A trim panel fills the trough along the top of a small quadcopter's cover. It should look like one surface with the shoulders on either side.

Datum (mm): floor under the craft's middle, nose to −y, z up.
- Trough floor at z 38.6. Half width 6.9 at y −29.5, 8.3 at y −13, and 8.5 from y 4 backward. The sides open upward by 1°.
- The floor ends at y 12.5; behind that a battery handle moves, so stop short of y 11.
- Two pads stand in the trough at (0, −13) and (0, −3), 5.2 across, top at z 40. Each has a 1.6 hole that is reached from below, with its head seat at z 39.
- The shoulders' inner edges rise from z 40 at the front to z 44 at y −1.

It carries no flight load, only a finger's press. Quantity: 100,000 a year.

Nothing may show on top, so the panel is held from below by two 1.4 × 4 mm screws.

- **Process:** injection-moulded ABS, a plain shell 1.1 mm thick that needs only two mould halves. The rear end stands free in the trough, so the gate goes at its foot.
- **Fit:** the outline follows the trough with a gap of 0.15 mm at the floor. The panel's sides draft inward as they rise.
- **Fixing:** two bosses, 2.9 mm across at the foot, stand on the pads at z 40. From the seat at z 39 a 4 mm screw reaches 3 mm into the boss; the pilot is 3.55 mm deep, so the screw does not bottom.
- **Top:** it is arched across and rises to about z 45 near y −3, level with the shoulders. From there it falls toward the rear end at y 10.35, clear of the handle.

The part in CadQuery (millimetres):

```python
"""Panel."""

from math import hypot, radians, tan
import cadquery as cq

WALL = 1.1
DRAFT = 1
PILOT_D = 1.1
BOSS_D = 3.3
BOARD_SCREW = 4
LEAD_IN = 0.3  # chamfer at holes and pins
ROOF_Z = 37.6  # the cover's underside, below the trough's floor
WELL = [(6.9, -29.5), (8.3, -13), (8.5, 4)]  # half width and y of the trough between the shoulders
WELL_Z = ROOF_Z + 1
PANEL = [(-31.5, 39.4), (-21, 43.1), (-11, 44.8), (-3, 45.1), (3, 44.1), (8, 41.9), (12.6, 38.4)]  # y, height
PANEL_END = 10.5
PANEL_CROWN, PANEL_GAP = 1.3, 0.15
PANEL_SCREWS, DIMPLE_H = (-13, -3), 1.4  # y of each


def mirrored(half):
    """The closed outline of which these points are the +x side."""
    return [*half, *[(-x, y) for x, y in reversed(half) if x]]


def drafted(points, z0, z1, inset, at):
    """A prism from z0 to z1 that narrows toward z1. At height `at` it is the outline less the inset."""
    rate = tan(radians(DRAFT))
    sections = [
        cq.Workplane("XY", origin=(0, 0, z))
        .polyline(points)
        .close()
        .offset2D(-(inset + rate * (z - at)), "intersection")
        .val()
        for z in (z0, z1)
    ]
    return cq.Workplane(obj=cq.Solid.makeLoft(sections, True))


def peg(x, y, d, z0, z1, draft=DRAFT):
    """A round boss or core pin, d across at z1, which widens toward z0."""
    h = abs(z1 - z0)
    cone = cq.Solid.makeCone(
        d / 2 + h * tan(radians(draft)), d / 2, h, cq.Vector(x, y, z0), cq.Vector(0, 0, z1 - z0)
    )
    return cq.Workplane(obj=cone)


def pilot(x, y, z, depth):
    """A screw's pilot hole with a lead-in."""
    lead_in = cq.Solid.makeCone(PILOT_D / 2 + LEAD_IN, PILOT_D / 2, LEAD_IN, cq.Vector(x, y, z))
    return peg(x, y, PILOT_D, z, z + depth, 0.6).union(cq.Workplane(obj=lead_in))


def vault(rows, half, low):
    """A solid along y with an arched top; rows: y, height in the middle, fall at `half` from it."""
    sections = [
        cq.Workplane("XZ", origin=(0, y, 0))
        .moveTo(-half, z - fall)
        .threePointArc((0, z), (half, z - fall))
        .lineTo(half, low)
        .lineTo(-half, low)
        .close()
        .val()
        for y, z, fall in rows
    ]
    return cq.Workplane(obj=cq.Solid.makeLoft(sections))


def sunk(rows, inset):
    """The rows of a vault, moved in square to its top."""
    near = [(rows[max(k - 1, 0)], rows[min(k + 1, len(rows) - 1)]) for k in range(len(rows))]
    return [(y, z - inset * hypot(1, (b[1] - a[1]) / (b[0] - a[0])), fall) for (y, z, fall), (a, b) in zip(rows, near)]


def well_plan(end):
    return mirrored([*WELL, (WELL[-1][0], end)])


def panel_form(inset=0):
    top = vault(sunk([(y, z, PANEL_CROWN) for y, z in PANEL], inset), WELL[-1][0] + 1.5, 30)
    return drafted(well_plan(PANEL_END), WELL_Z - bool(inset), 50, PANEL_GAP + inset, at=WELL_Z).intersect(top)


def make_panel():
    between, seat = panel_form(WALL / 2), ROOF_Z + DIMPLE_H + 1
    panel = panel_form().cut(panel_form(WALL))
    for y in PANEL_SCREWS:
        panel = panel.union(peg(0, y, BOSS_D - 0.4, 48, seat, 0.6).intersect(between))
        panel = panel.cut(pilot(0, y, seat, BOARD_SCREW - 0.45))
    return panel


result = make_panel()
```
